Two AA cells power a small robot from an open plastic holder. This part makes contact with the plus end of one cell.

1. Datum: the point where the cell's axis meets the inner face of the end wall.
2. The cell's end stands 2.8 to 3.4 mm from that wall, depending on its length. Contact must hold over the whole range.
3. Cells are pushed in sideways, from the bay's mouth, and must not catch. The mouth's rim is 8.5 mm from the axis, the bay's floor 7.1 mm.
4. The wall is 1.9 mm thick. A slit through it, 4.05 mm high and 0.30 mm wide, has its middle 3.175 mm beside the axis. On the inner face the slit starts in a groove 0.6 mm deep, which leaves room for a bend: it reaches from 2.3 to 3.7 mm beside the axis, and runs from the mouth's rim to 2.5 mm past the axis. A wire 1.4 mm thick is soldered on outside.
5. The part must stay put while cells are changed.
6. Current: 1.6 A at most.

40,000 a year.

A spring that also conducts and can be soldered points to nickel-plated phosphor bronze. One stamped strip, 0.25 mm thick, does every job.

A foot 4.6 mm wide lies on the wall. At the mouth side the strip turns back on itself and rises as a sloping leaf, with its crest on the cell's axis 3.8 mm from the wall. A cell at 3.4 mm still presses it by 0.4 mm, and the longest by 1.0 mm. Because the bend faces the mouth, an entering cell meets a ramp and slides up it; the leaf's end turns down again, out of the way.

The solder tab is bent from the foot's side edge and passes through the slit. It is 4 mm wide and stands 4.5 mm outside the wall, with a 1.6 mm hole for the wire. Small lugs raised on both its edges, just outside the wall, stop it from pulling back in. No screw or rivet is needed.

CAD program (CadQuery, mm):

```python
"""Cell terminal. For a cell's plus end. The origin lies on the end wall, on the cell's axis; X points to the bay's mouth, Y to the cell, and the solder tab goes through the wall on the side of -Z."""

from math import cos, radians, sin
import cadquery as cq

END_WALL = 1.9
CELL_X = 8
TERMINAL_T = 0.25
TERMINAL_W = 4.6
TERMINAL_R = 0.75
TERMINAL_HEEL = -2.6
TERMINAL_PATH = [8.4, (90, 0.5), 0.3, (71, 0.5), 6.2, (49, 0.5), 2.8]  # its bend faces the bay's mouth; drawn unloaded, before a cell presses its crest back by 0.4 to 1.0
TERMINAL_REACH, TERMINAL_TAB_W, TERMINAL_HOLE = 6.4, 4, 1.6
TERMINAL_TAB_PATH = [(-90, TERMINAL_R), TERMINAL_REACH - TERMINAL_R]
TERMINAL_X = CELL_X - TERMINAL_W / 2 - TERMINAL_R - TERMINAL_T / 2
STAKE = 0.35
STAKE_L = 0.5


def polar(r, angle, centre=(0, 0)):
    return centre[0] + r * cos(radians(angle)), centre[1] + r * sin(radians(angle))


def strip_line(path, t, start=(0, 0), angle=0):
    """Stations (point, heading, middle of the bend before it) along the middle of a bent strip."""
    stations = [(start, angle, None)]
    for step in path:
        point, angle, _ = stations[-1]
        if isinstance(step, tuple):
            turn, radius = step
            hand = 90 if turn > 0 else -90
            centre = polar(radius + t / 2, angle + hand, point)
            middle = polar(radius + t / 2, angle + turn / 2 - hand, centre)
            stations.append((polar(radius + t / 2, angle + turn - hand, centre), angle + turn, middle))
        else:
            stations.append((polar(step, angle, point), angle, None))
    return stations


def strip_section(plane, path, t, start=(0, 0), angle=0):
    """The edge view of a bent strip."""
    stations = strip_line(path, t, start, angle)
    spans = list(zip(stations, stations[1:]))
    edge_view = cq.Workplane(plane).moveTo(*polar(t / 2, angle + 90, start))
    for (_, a, _), (q, b, middle) in spans:
        end = polar(t / 2, b + 90, q)
        if middle:
            edge_view = edge_view.threePointArc(polar(t / 2, (a + b) / 2 + 90, middle), end)
        else:
            edge_view = edge_view.lineTo(*end)
    tip, heading, _ = stations[-1]
    edge_view = edge_view.lineTo(*polar(t / 2, heading - 90, tip))
    for (p, a, _), (_, b, middle) in reversed(spans):
        end = polar(t / 2, a - 90, p)
        if middle:
            edge_view = edge_view.threePointArc(polar(t / 2, (a + b) / 2 - 90, middle), end)
        else:
            edge_view = edge_view.lineTo(*end)
    return edge_view.close()


def stakes(plane, width, at, tipward=1):
    """The lugs that a punch raises on both edges of a tab, and the nicks that it leaves behind them; X is across the tab."""
    lugs = cq.Workplane(plane)
    nicks = cq.Workplane(plane)
    for hand in (-1, 1):
        lugs = lugs.polyline([(hand * width / 2, at), (hand * (width / 2 + STAKE), at), (hand * width / 2, at + tipward * STAKE_L)]).close()
        nicks = nicks.polyline([(hand * width / 2, at + tipward * STAKE_L), (hand * (width / 2 - STAKE), at + tipward * STAKE_L), (hand * width / 2, at + tipward * 2 * STAKE_L)]).close()
    return lugs, nicks


staked = True

tab_face = cq.Plane.XY(origin=(0, 0, TERMINAL_X - CELL_X))
tab_side = cq.Plane(origin=(0, 0, -TERMINAL_W / 2), xDir=(0, 0, -1), normal=(1, 0, 0))

terminal = strip_section(cq.Plane.XY(), TERMINAL_PATH, TERMINAL_T, (TERMINAL_HEEL, TERMINAL_T / 2)).extrude(TERMINAL_W / 2, both=True)
tab = strip_section(tab_side, TERMINAL_TAB_PATH, TERMINAL_T, (0, TERMINAL_T / 2)).extrude(TERMINAL_TAB_W / 2, both=True)
terminal = terminal.union(tab).edges("|Z").edges("<Y").fillet(1.2)
terminal = terminal.cut(
    cq.Workplane(tab_face)
    .moveTo(0, TERMINAL_TAB_W / 2 - TERMINAL_REACH)
    .circle(TERMINAL_HOLE / 2)
    .extrude(TERMINAL_T, both=True)
)
if staked:
    lugs, nicks = stakes(tab_face, TERMINAL_TAB_W, -END_WALL, -1)
    terminal = terminal.union(lugs.extrude(TERMINAL_T / 2, both=True))
    terminal = terminal.cut(nicks.extrude(TERMINAL_T / 2, both=True))

result = terminal
```
